At the rear of a round robot, one part holds what faces backwards in its base: charging contacts, sockets, switches and two ultrasonic sensors. 300 robots are built a year.

Heights count from the steel floor, distances from the robot's centre.

- The units seat on an upright plane 198 mm behind centre.
- Height 19: contact block, two 15 mm passages at ±20 and two M4 screws at ±38.
- Height 53: charging socket (12 mm) in the middle, push button (19 mm) and network socket (20 mm) 30 to either side.
- Height 87, middle: 16 mm rotary switch.
- Height 90: two sensors in rubber bushes, 18 mm outside, that snap in, aimed 24 degrees to each side of straight back.
- The floor has two M4 threads at ±45, 182 behind centre.
- Room: a circuit board ends 168 behind centre, the skirt's inside has a 212 radius, and a shelf lies at 126.
- Docking pushes the contacts with up to 115 N.

All the units need a thin, stiff panel with accurate round holes, and the two sensors need faces of their own at 24 degrees. One laser-cut blank of 2 mm steel does all this with three bends: a foot, and a wing on each side.

The foot turns forward by 24 mm, under the panel's load and clear of the circuit board, and takes the two floor screws. A docking push of 115 N at 19 mm height puts 2.2 N m into the bend. Across the 124 mm width that is about 26 MPa, so 2 mm is ample.

The wings are 36 mm high and bend forward by 24 degrees at 66 mm from the middle. That sets each sensor square to the skirt, with its seat 207.7 mm from the centre, 4 mm inside the skirt. The panel is 108 mm high, enough for the wings and below the shelf.

The holes for sockets and switches are cut 0.4 mm larger than their units: 12.4, 16.4, 19.4 and 20.4 mm. The bracket is powder coated, and a coat of 0.06 to 0.1 mm on a hole's wall takes 0.12 to 0.2 mm of that, which leaves 0.2 to 0.28 mm of play. Holes only 0.2 mm larger would keep 0.08 mm at best and nothing at worst, so the units might not go in.

The model, in OpenSCAD:

```openscad
/* Port bracket. Its origin lies on top of the steel floor, in the plane where the units seat, 198 behind the robot's centre; +y points backward.
The constants that end in _Z count from the ground, 115 below the top of the steel floor. */

$fn = 96;
eps = 0.1;

SONAR_ANGLE = 24;
SONAR_Z = 205;
SONAR_D = 18;
CLEAR_4 = 4.5;  // clearance hole
SIDES = [1, -1];

function polar(r, angle) = r * [cos(angle), sin(angle)];

THIN = 2;
FLOOR_Z = 100;
FLOOR_T = 15;
FLOOR_TOP = FLOOR_Z + FLOOR_T;
PORTS_Y = 198;
PORTS_W = 124;
PORTS_H = 108;
PORTS_FOOT = 24;
// the bracket's wings turn forward here, square to the ultrasonic sensors
WING_X = 66;
WING_L = 36;
WING_H = 36;
SONAR_SEAT_R = PORTS_Y * cos(SONAR_ANGLE) + WING_X * sin(SONAR_ANGLE);
RELEASE_Z = 202;
RELEASE_D = 16;
PORTS_SCREWS = [[-45, 182], [45, 182]];
PORT_ROW_Z = 168;
// button, jack, network: 0.4 over the units, as for the rotary switch: powder coating takes up to 0.2
PORT_HOLES = [[30, 19.4], [0, 12.4], [-30, 20.4]];
DOCK_Z = 134;
DOCK_PITCH = 40;
DOCK_SCREW_PITCH = 76;

function arc(centre, r, from, to) =
    let (n = ceil($fn * abs(to - from) / 360))
    [for (i = [0:n]) centre + polar(r, from + (to - from) * i / n)];

module both_sides() {
    children();
    mirror([1, 0, 0]) children();
}

// The sheet's bends have an inside radius of THIN.
module foot_and_wall() {
    bend = [-2 * THIN, 2 * THIN];
    rotate([90, 0, 90])
        linear_extrude(PORTS_W, center = true)
            polygon(concat(
                [[-PORTS_FOOT, 0]],
                arc(bend, 2 * THIN, -90, 0),
                [[0, PORTS_H], [-THIN, PORTS_H]],
                arc(bend, THIN, 0, -90),
                [[-PORTS_FOOT, THIN]]
            ));
}

module wing() {
    bend = [WING_X - 2 * THIN * tan(SONAR_ANGLE / 2), -2 * THIN];
    tip = [WING_X, 0] + polar(WING_L, -SONAR_ANGLE);
    translate([0, 0, SONAR_Z - FLOOR_TOP])
        linear_extrude(WING_H, center = true)
            polygon(concat(
                [[0, -THIN], [0, 0]],
                arc(bend, 2 * THIN, 90, 90 - SONAR_ANGLE),
                [tip, tip + polar(THIN, -SONAR_ANGLE - 90)],
                arc(bend, THIN, 90 - SONAR_ANGLE, 90)
            ));
}

module sonar_hole() {
    seat = polar(SONAR_SEAT_R, 90 - SONAR_ANGLE);
    translate([seat.x, seat.y - PORTS_Y, SONAR_Z - FLOOR_TOP])
        rotate([-90, 0, -SONAR_ANGLE])
            cylinder(d = SONAR_D, h = 4 * THIN, center = true);
}

module wall_hole(x, z, d) {
    translate([x, -THIN / 2, z - FLOOR_TOP])
        rotate([90, 0, 0])
            cylinder(d = d, h = THIN + 2 * eps, center = true);
}

difference() {
    union() {
        foot_and_wall();
        both_sides() wing();
    }
    both_sides() sonar_hole();
    for (p = PORTS_SCREWS)
        translate([p.x, p.y - PORTS_Y, -eps])
            cylinder(d = CLEAR_4, h = THIN + 2 * eps);
    wall_hole(0, RELEASE_Z, RELEASE_D + 0.4);
    for (hole = PORT_HOLES)
        wall_hole(hole[0], PORT_ROW_Z, hole[1]);
    for (side = SIDES) {
        wall_hole(side * DOCK_PITCH / 2, DOCK_Z, 15);
        wall_hole(side * DOCK_SCREW_PITCH / 2, DOCK_Z, CLEAR_4);
    }
}
```
